- Lower of two plates joining a cargo drone's arms, legs and electronics. 120 a year, outdoors.
- Millimetres from its centre: x across, y aft.
- Arms at 45°, 135°, 225°, 315° from x towards y. Along each: M5 at (140, 22.5), (166, −22.5), (176.5, ±22.5); 5 mm dowels at (140, −22.5), (158, 22.5), which alone locate it. Second and fourth mirrored. Each pulls outward with 5 kN.
- Leg feet: M5 at (±115.3 ± 27.5, ±78 ± 12).
- Pillars: M6 at (±60, ±60), (±142, 0).
- Circuit board: M3 at (±45, ±103), (±128, ±30), (0, ±22). Its plugs, 18 x 39, pass at (±122, 0).
- Camera dampers, 7 mm necks: (±19, −183), (±19, −103).
- Grommets: 16 mm at (0, −118); 12 mm at (±48, 128).
- Wall tabs, 16 wide: 1 thick at (±149.5, ±50), (±50, −189.5); 2 thick at (±50, 189).

The arms' pull picks the metal. If an arm's two dowels carry 5 kN alone, each bears 2.5 kN on 5 x 2 mm, or 250 MPa. Soft 5052 sheet yields below that. 7075-T6 yields at about 500 MPa, so 2 mm of it will do.

The outline is an octagon, 308 x 390 mm, that takes in the wall slots and leaves about 5 mm of metal outside the outermost arm screws. Everything is a through cut, so a laser makes the whole plate from flat sheet. A laser edge is too coarse to locate an arm, so the dowel holes are cut small and reamed to 5.05 mm. The M5 holes are 5.5 mm, so that the screws never fight the dowels.

The two plug windows are 24 x 46 mm, which leaves at least 3 mm round each plug. The tab slots are wider than the walls are thick, so the walls drop in. Anodising protects it from the wet.

The part in build123d (millimetres):

```python
"""Lower plate."""

import math
from build123d import *

ARM_Z = 766  # arm axes above the floor
ARM_ANGLES = [45, 135, 225, 315]  # rear at +x, rear at -x, front at -x, front at +x
CLEAR = {2.5: 2.9, 3: 3.4, 4: 4.5, 5: 5.5, 6: 6.6}  # clearance holes
PLATE_T = 2
PLATE_PLAN = [(92, -195), (154, -103), (154, 103), (92, 195)]
STANDOFF_SQUARE, PAYLOAD_SQUARE = 120, 80  # four M6 on each; this plate has only those on the first
SIDE_STANDOFF_X = 142  # one on each side stays the top plate between two roots
CLOSURE_T = 1
SIDE_CLOSURE_X = 149
END_CLOSURE_Y = 190
TAIL_T = 2  # the rear closure is the stop button's panel
TAB_W, TAB_PITCH, TAB_PLAY = 16, 100, 0.3
BOARD_HOLES = [(s * x, t * y) for x, y in ((45, 103), (128, 30)) for s in (-1, 1) for t in (-1, 1)] + [(0, -22), (0, 22)]
MAIN_SOCKET_X = 122
MAIN_WINDOW = (24, 46)
LEAD_GROMMET, SMALL_GROMMET = (16, 12, 20, 2), (12, 8, 15, 2)  # hole, bore, flange, its thickness
NOSE_Y, AERIAL_LEAD_X = -118, 48  # where the camera's and the aerials' leads pass the plates
DAMPER_HOLE = 7
RADIO_Y = 128
ROOT_R = 132
ROOT_SIZE = 56
ROOT_HOLES, ROOT_DOWELS = [(8, 22.5), (44.5, 22.5), (34, -22.5), (44.5, -22.5)], [(8, -22.5), (26, 22.5)]  # no screw lies over a leg
ROOT_HANDS = [1, -1, 1, -1]  # -1: the root is turned over
LOWER_DOWEL_HOLE = 5.05
TRACK = 750
SKID_SLEEVE_D = 45
LEG_LEAN = 20
LEG_Y = 78
SOCKET_HOLES = [(x, y) for x in (-27.5, 27.5) for y in (-12, 12)]
GIMBAL_DAMPERS = [(x, y) for x in (-19, 19) for y in (-183, -103)]
LOWER_Z = ARM_Z - ROOT_SIZE / 2 - PLATE_T  # underside of the lower plate
LEAN = math.radians(LEG_LEAN)
LEG_TOP = (LOWER_Z - SKID_SLEEVE_D / 2) / math.cos(LEAN)  # along the leg, to the lower plate
SOCKET_X = TRACK / 2 - LEG_TOP * math.sin(LEAN)
AERIAL_LEADS = [(s * AERIAL_LEAD_X, RADIO_Y) for s in (1, -1)]
STANDOFF_HOLES, PAYLOAD_HOLES = [[(x * side / 2, y * side / 2) for x in (-1, 1) for y in (-1, 1)] for side in (STANDOFF_SQUARE, PAYLOAD_SQUARE)]
SIDE_STANDOFFS = [(s * SIDE_STANDOFF_X, 0) for s in (-1, 1)]
FRAME_STANDOFFS = STANDOFF_HOLES + SIDE_STANDOFFS
FRAME_ROOT_HOLES, FRAME_DOWELS = [[tuple(Vector(ROOT_R + x, hand * y).rotate(Axis.Z, a))[:2] for a, hand in zip(ARM_ANGLES, ROOT_HANDS) for x, y in holes] for holes in (ROOT_HOLES, ROOT_DOWELS)]
FRAME_SOCKET_HOLES = [(s * (SOCKET_X + x), leg + y) for s in (1, -1) for leg in (-LEG_Y, LEG_Y) for x, y in SOCKET_HOLES]


def both_sides(half):
    """A closed outline from its half at +x."""
    return [*half, *[(-x, y) for x, y in half[::-1]]]


def plate_holes(dowel_hole):
    """What both plates have: holes for roots, standoffs and aerial leads, and slots for the closures' tabs."""
    with BuildSketch() as holes:
        for places, d in ((FRAME_ROOT_HOLES, CLEAR[5]), (FRAME_DOWELS, dowel_hole), (FRAME_STANDOFFS, CLEAR[6]), (AERIAL_LEADS, SMALL_GROMMET[0])):
            with Locations(*places):
                Circle(d / 2)
        with GridLocations(2 * SIDE_CLOSURE_X + CLOSURE_T, TAB_PITCH, 2, 2):
            Rectangle(CLOSURE_T + 1, TAB_W + TAB_PLAY)
        for y, wide in ((CLOSURE_T / 2 - END_CLOSURE_Y, CLOSURE_T + 1), (END_CLOSURE_Y - TAIL_T / 2, TAIL_T + TAB_PLAY)):
            with Locations((0, y)), GridLocations(TAB_PITCH, 0, 2, 1):
                Rectangle(TAB_W + TAB_PLAY, wide)
    return holes.sketch


with BuildPart() as plate:
    with BuildSketch() as plan:
        Polygon(*both_sides(PLATE_PLAN), align=None)
        fillet(plan.vertices(), 6)
        add(plate_holes(LOWER_DOWEL_HOLE), mode=Mode.SUBTRACT)
        for places, d in ((FRAME_SOCKET_HOLES, CLEAR[5]), (BOARD_HOLES, CLEAR[3]), (GIMBAL_DAMPERS, DAMPER_HOLE), ([(0, NOSE_Y)], LEAD_GROMMET[0])):
            with Locations(*places):
                Circle(d / 2, mode=Mode.SUBTRACT)
        with GridLocations(2 * MAIN_SOCKET_X, 0, 2, 1):
            RectangleRounded(*MAIN_WINDOW, 2, mode=Mode.SUBTRACT)
    extrude(amount=PLATE_T)

result = plate.part
```
